- Datum: the face against the motor frame's rear end, and the shaft axis; z points backwards.
- Job: close a servo motor at the back, hold its rear bearing and carry the encoder with its cover.
- Frame: bore 160 H7, sealed by a 2 mm O-ring; four M10 tie bolts at (80.5, 47) and quarter turns.
- Bearing: 52 mm outside, z −14 to 1, 680 N across the shaft. It must slide as the shaft grows; a wave washer 2.4 mm high pushes it forwards.
- Shaft behind the bearing: 20 mm.
- Windings: 96 to 147 mm across, up to z −6.5.
- Encoder support: four M3 screws at z 12, at (±33.5, ±6.5) turned by 45°.
- Cover: 79 mm bore, O-ring 140 × 2 under its foot, four M3 screws at radius 85.5, from 51° in quarter turns.
- Room: 180 mm square, with the corners open for M12 bolts at (±70.7, ±70.7).
- 8,000 a year, in coolant.

The windings end close to this part, so it has to be a thin plate, deep only at the bearing and the spigot. I die-cast it in A380.

- **Plate:** 5.5 mm thick, 7.5 mm at the tie bolts. Eight inner ribs stop at z −4.5, 2 mm clear of the windings.
- **Bearing:** a 62 mm hub reaches forward to z −14.5. Its 52.02 mm seat lets the outer ring slide, and its floor at z 3.4 leaves the washer's 2.4 mm.
- **Alignment:** spigot, face and seat are turned in one chucking.
- **Seals:** a groove in the spigot takes the frame's O-ring, and a 1.5 mm deep groove in the back takes the cover's.
- **Encoder:** four cast posts, 7 mm across, rise to z 12. Their threads are blind.
- **Cover:** a low ring of 78.4 mm centres it. Its screw holes go through, but outside both seals.

The model, in CadQuery:

```python
"""Rear bracket."""

import math
import cadquery as cq

STOCK = 0.6  # left on cast faces that are machined
DRAFT, CORE_DRAFT, CAST_R = 1, 2, 1  # die castings: outside, inside, and inside corners
LEAD_IN = 0.5
QUARTERS = (0, 90, 180, 270)
CLEARANCE = {3: 3.4, 5: 5.5, 10: 11}
REAR_BEARING = (25, 52, 15)
REAR_BEARING_AT = 100
WAVE_H = 2.4
WAVE_SEAT_AT = REAR_BEARING_AT + REAR_BEARING[2] + WAVE_H
GLAND_W = 2.65
GLAND_H = 1.5
GLAND_AT = 1.2
FLANGE = 180
AXIS_Z = FLANGE / 2
WALL, RIBS, RIB_T = 4.5, 8, 4  # the spigot's wall and the ribs' depth; the ribs' count and thickness
FRAME_AT, FRAME_L = 20, 94
FRAME_END = FRAME_AT + FRAME_L
SHOULDER, RECESS = 54.5, (69, 58)  # where a side ends, and the foot of the corner recess
TIE = (80.5, 47)  # one tie bolt; the others follow at quarter turns
REAR_REGISTER = 160
SPIGOT_H, SPIGOT_PLAY = 8, 0.02  # the frame's bore is H7 and the spigot h7, drawn in the middle of its band
REAR_SPIGOT_D = REAR_REGISTER - SPIGOT_PLAY
BRACKET_T, EAR_T, EAR_FROM, EAR_R, EAR_EDGE = 5.5, 7.5, 34.5, 83, 1
BRACKET_END = FRAME_END + BRACKET_T
REAR_HUB_D, REAR_HUB_AT, REAR_SEAT_D, REAR_HOLE_D = 62, 99.5, REAR_BEARING[1] + 0.02, 21
COVER_PILOT_D, COVER_PILOT_H, COVER_SEAL_D = 78.4, 3, 140
FLEXURE_AT, POST_D, POST_TAP_DEPTH = 126, 7, 7
COVER_SCREW_R, COVER_SCREW_ANGLE = 85.5, 51
FLEXURE_ANGLE = 45
FLEXURE_OUT_R, FLEXURE_SCREW_PITCH = 33.5, 13


def polar(radius, angle):
    return (radius * math.cos(math.radians(angle)), radius * math.sin(math.radians(angle)))


def turned(point, angle):
    c, s = polar(1, angle)
    return (point[0] * c - point[1] * s, point[0] * s + point[1] * c)


TIES = [turned(TIE, a) for a in QUARTERS]
COVER_SCREWS = [polar(COVER_SCREW_R, COVER_SCREW_ANGLE + a) for a in QUARTERS]
OUTER_FEET = [turned((FLEXURE_OUT_R, s * FLEXURE_SCREW_PITCH / 2), a) for a in (0, 180) for s in (1, -1)]
FLEXURE_OUTER = [turned(p, FLEXURE_ANGLE) for p in OUTER_FEET]


def half_section(*points):
    """The face to revolve about z, from corners as radius, z."""
    return cq.Workplane("XZ").polyline(points).close()


def edges_at(part, z, inside=math.inf):
    """The edges that lie level at z, within a radius."""
    return part.edges().filter(
        lambda e: all(abs(e.positionAt(t).z - z) < 0.002 for t in (0, 0.5, 1))
        and math.hypot(e.positionAt(0.5).x, e.positionAt(0.5).y) < inside
    )


def outline(half, corner=2.0):
    """The body's square with its four corner recesses."""
    a, b = RECESS
    quarter = ((half, SHOULDER), (a, b), (b, a), (SHOULDER, half))
    points = [turned(p, angle) for angle in QUARTERS for p in quarter]
    return cq.Sketch().polygon(points + points[:1]).vertices().fillet(corner)


def spigot_gland(d, start):
    """The O-ring's groove in a spigot of diameter d."""
    root = (d + SPIGOT_PLAY) / 2 - GLAND_H
    return half_section((root, start), (d / 2 + 1, start), (d / 2 + 1, start + GLAND_W), (root, start + GLAND_W))


def bracket_casting():
    """The rear bracket as it leaves the die; z = 0 is the face that meets the frame."""
    hub_end, floor = REAR_HUB_AT - FRAME_END - STOCK, WAVE_SEAT_AT - FRAME_END
    spigot, seat, pilot = REAR_SPIGOT_D / 2 + STOCK, REAR_BEARING[1] / 2 - STOCK, COVER_PILOT_D / 2

    body = (
        cq.Workplane("XY")
        .placeSketch(outline(AXIS_Z))
        .extrude(BRACKET_T, taper=DRAFT)
        .faces(">Z")
        .edges()
        .fillet(1.5)
    )

    ear_outline = (  # thicker under the tie bolts
        cq.Sketch()
        .push([(RECESS[0] + 1 + 20, EAR_FROM + 20)])
        .rect(40, 40)
        .reset()
        .face(outline(AXIS_Z), mode="i")
        .circle(EAR_R, mode="s")
        .vertices("<X or (<Y and (not >X))")
        .fillet(1.5)
    )
    ear = cq.Workplane("XY").placeSketch(ear_outline).extrude(EAR_T, taper=DRAFT)
    for angle in QUARTERS:
        body = body.union(ear.rotate((0, 0, 0), (0, 0, 1), angle))
    body = body.faces(">Z").edges().fillet(EAR_EDGE)

    body = body.union(cq.Workplane("XY").placeSketch(outline(AXIS_Z)).extrude(-STOCK))
    body = body.union(
        half_section(
            (spigot + 0.1, 0),
            (spigot - 0.1, -SPIGOT_H - STOCK),
            (spigot - 5, -SPIGOT_H - STOCK),
            (spigot - 5.4, 0),
        ).revolve()
    )

    # bearing hub and ribs
    hub = cq.Workplane("XY").circle(REAR_HUB_D / 2).extrude(-hub_end, taper=DRAFT)
    ribs = (
        cq.Workplane("XY")
        .polarArray((REAR_HUB_D / 2 + spigot - 3) / 2, 0, 360, RIBS)
        .rect(spigot - REAR_HUB_D / 2, RIB_T)
        .extrude(WALL, taper=CORE_DRAFT)
    )
    body = body.union(hub.rotate((0, 0, 0), (1, 0, 0), 180))
    body = body.union(ribs.rotate((0, 0, 0), (1, 0, 0), 180))
    body = edges_at(body, -STOCK, inside=spigot - 2).fillet(CAST_R)

    body = body.union(
        half_section(
            (0, BRACKET_T),
            (REAR_HUB_D / 2 - 2, BRACKET_T),
            (REAR_HUB_D / 2 - 3.5, BRACKET_T + 1.5),
            (0, BRACKET_T + 1.5),
        ).revolve()
    )
    body = body.union(
        half_section(  # the cover's pilot
            (pilot, BRACKET_T),
            (pilot - 0.1, BRACKET_T + COVER_PILOT_H - LEAD_IN),
            (pilot - 0.6, BRACKET_T + COVER_PILOT_H),
            (pilot - 3, BRACKET_T + COVER_PILOT_H),
            (pilot - 3.3, BRACKET_T),
        ).revolve()
    )

    top = cq.Workplane("XY", origin=(0, 0, BRACKET_T))
    posts = (  # posts for the encoder's flexure
        top.pushPoints(FLEXURE_OUTER)
        .circle(POST_D / 2)
        .extrude(FLEXURE_AT - BRACKET_END, taper=CORE_DRAFT)
    )
    body = body.union(posts)

    groove = (  # groove for the cover's O-ring
        cq.Workplane("XY", origin=(0, 0, BRACKET_T))
        .circle(COVER_SEAL_D / 2 + GLAND_W + 0.1)
        .circle(COVER_SEAL_D / 2)
        .extrude(-GLAND_H)
    )
    body = body.cut(groove)
    return body.cut(
        half_section((0, hub_end), (seat + 0.2, hub_end), (seat - 0.4, floor - STOCK), (0, floor - STOCK)).revolve()
    )


def bracket_turning():
    """The turned faces as radius, z: spigot and face; hub and bearing seat, in which the outer ring slides."""
    spigot, seat, c = REAR_SPIGOT_D / 2, REAR_SEAT_D / 2, LEAD_IN
    hub_end, floor = REAR_HUB_AT - FRAME_END, WAVE_SEAT_AT - FRAME_END
    return ([(spigot - WALL - 2, -SPIGOT_H), (spigot - c, -SPIGOT_H), (spigot, c - SPIGOT_H), (spigot, 0), (math.hypot(AXIS_Z, SHOULDER) + 1, 0)],
            [(REAR_HUB_D / 2 + 1, hub_end), (seat + c, hub_end), (seat, hub_end + c), (seat, floor), (REAR_HOLE_D / 2, floor)])


spigot, seat = bracket_turning()
bracket = (
    bracket_casting()
    .intersect(half_section(*seat[::-1], *spigot, (spigot[-1][0], 20), (seat[-1][0], 20)).revolve())
    .cut(spigot_gland(REAR_SPIGOT_D, -GLAND_AT - GLAND_W).revolve())
)

result = (
    bracket.copyWorkplane(cq.Workplane("XY", origin=(0, 0, FLEXURE_AT - FRAME_END)))
    .pushPoints(TIES)
    .hole(CLEARANCE[10])
    .pushPoints(COVER_SCREWS)
    .hole(3)
    .pushPoints(FLEXURE_OUTER)
    .hole(3, POST_TAP_DEPTH)
)
```
